- This ring shows the last digits of a pipette's volume: one turn is 10 µL, read to 0.2 µL, with digits 3 mm high.
- Datum: the bay floor on which it turns. The ceiling is at 23.0 mm, with a 10 mm hole for the shank. The bay's side walls lie 8.4 mm from the axis, and a window 8.7 mm.
- Inside, below: a fixed nose, 9 mm across and 4.7 mm high, with a greased 9 x 1 mm O-ring that must drag on the dial.
- Inside, above: a screw shank, 8.4 mm across, turns the ring while climbing through it. Its keyway is 1.5 mm wide and 3.5 mm from the axis at its floor, and faces the window when the dial reads 0. The shank's lower end travels from 4.7 to 19.9 mm.
- Outside: two number rings, bore 10.72 mm, stacked from 7.5 to 22.5 mm, turn freely on it.
- An eight-tooth pinion, module 0.75, stands 10.5 mm from the axis, opposite the window. Four teeth start at 5.8 mm and all eight at 6.9 mm. It turns a quarter once per turn, and is otherwise held.
- Steam at 121 °C; 5,000 a year.

One moulding has to be dial, carry gear and axle for the rings above. PVDF slides well and stands steam.

The drum is 16.2 mm across and 5.3 mm high, enough for the digits. Fifty V-grooves at its lower edge mark 0.2 µL each, with every fifth one longer. Above it, a 15.9 mm rim blocks the pinion's long teeth. A gap in the rim holds two teeth, which turn the pinion a quarter as they pass.

The hub rises to 22.7 mm because the shank climbs. The key fills its top 4 mm, so 2.8 mm still engages when the shank's end is at 19.9 mm. It is 1.35 mm wide for the 1.5 mm keyway. The hub also carries both number rings, and leaves 0.3 mm of end play under the ceiling.

At the bottom, a 10.7 mm seat squeezes the O-ring to 0.85 mm, 15%, for a steady drag.

The model, in CadQuery:

```python
"""Units ring."""

from math import acos, cos, pi, radians, sin, tan
import cadquery as cq

PLAY = 0.1
TICKS = 50
SPLINE_TEETH = 25
SPLINE_MODULE = 0.3
SPLINE_SHIFT = 0.5
SHANK_D = SPLINE_MODULE * (SPLINE_TEETH + 2 + 2 * SPLINE_SHIFT)
KEY_W = 1.35
KEY_R = 3.6
KEY_L = 4
DRAG_D = 9
DRAG_SEAT_D = 10.7
DRAG_SEAT_L = 1.4
NUT_NOSE_L = 4.7
MODULE = 0.75
RING_TEETH = 20
BACKLASH = 0.3
RING_PITCH = 7.5
DRUM_R = 8.1
RIM_R = 7.95
RING_ROOT = 6.55
HUB_R = 5.25
DRUM_TOP = 5.3
RIM_TOP = 6.4
CARRY_TOP = RING_PITCH
TICK_L, TICK_DEPTH = 1.1, 0.2
RING_TURNS = (25.2, -270, 18)  # units, tens and hundreds read 0, 2 and 0


def revolved(*points):
    """A solid about Z from its half section (radius, height)."""
    return cq.Workplane("XZ").polyline(points).close().revolve(360, (0, 0), (0, 1))


def teeth(count, root, tip, angles, length, module=MODULE, pressure=20, backlash=BACKLASH):
    """A root cylinder with involute teeth at the given angles."""
    pitch = module * count / 2
    base = pitch * cos(radians(pressure))
    foot = min(root, base) - 0.1
    middle = (base + tip) / 2

    def flank(r, side):
        involute = lambda at: tan(acos(min(base / at, 1))) - acos(min(base / at, 1))
        angle = (pi * module - backlash) / 4 / pitch + involute(pitch) - involute(r)
        return r * cos(angle), side * r * sin(angle)

    tooth = (
        cq.Workplane("XY")
        .moveTo(*flank(base, -1))
        .threePointArc(flank(middle, -1), flank(tip, -1))
        .lineTo(*flank(tip, 1))
        .threePointArc(flank(middle, 1), flank(base, 1))
        .lineTo(*flank(foot, 1))
        .lineTo(*flank(foot, -1))
        .close()
        .extrude(length)
    )
    gear = cq.Workplane("XY").circle(root).extrude(length)
    for angle in angles:
        gear = gear.union(tooth.rotate((0, 0, 0), (0, 0, 1), angle))
    return gear


def ring_body(drum_from):
    """A drum, over it the rim that locks the pinion, and the two teeth that carry."""
    step = 180 / RING_TEETH
    pair = teeth(RING_TEETH, RING_ROOT, RIM_R, (180 - step, 180 + step), CARRY_TOP - DRUM_TOP)
    drum = cq.Workplane("XY", origin=(0, 0, drum_from)).circle(DRUM_R).extrude(DRUM_TOP - drum_from)
    gap = (
        cq.Workplane("XY")
        .polyline([(0, 0), *((-10, side * 10 * tan(radians(step))) for side in (-1, 1))])
        .close()
        .extrude(RIM_TOP - DRUM_TOP)
    )
    rim = cq.Workplane("XY").circle(RIM_R).extrude(RIM_TOP - DRUM_TOP).cut(gap)
    return drum.union(rim.union(pair).translate((0, 0, DRUM_TOP)))


height, journal, bore = 3 * RING_PITCH + 0.2, DRAG_D / 2 + PLAY, SHANK_D / 2 + PLAY
key = (
    cq.Workplane("XY", origin=(0, 0, height - KEY_L))
    .center(KEY_R + 0.5, 0)
    .rect(1, KEY_W)
    .extrude(KEY_L)
    .rotate((0, 0, 0), (0, 0, 1), -RING_TURNS[0])
)
part = (
    ring_body(0)
    .union(revolved((0, 0), (HUB_R + 0.05, 0), (HUB_R + 0.05, CARRY_TOP), (HUB_R - 0.07, height), (0, height)))
    .cut(revolved((0, 0), (DRAG_SEAT_D / 2, 0), (DRAG_SEAT_D / 2, DRAG_SEAT_L), (journal, DRAG_SEAT_L), (journal - 0.04, NUT_NOSE_L + 0.2),
                  (bore + 0.19, NUT_NOSE_L + 0.3), (bore, height), (0, height)))
    .union(key)
)
for count, length in ((TICKS, TICK_L), (10, 1.6 * TICK_L)):
    ticks = (
        cq.Workplane("XY")
        .polarArray(DRUM_R, -RING_TURNS[0], 360, count)
        .polygon(4, 2 * TICK_DEPTH)
        .extrude(length)
    )
    part = part.cut(ticks)

result = part
```
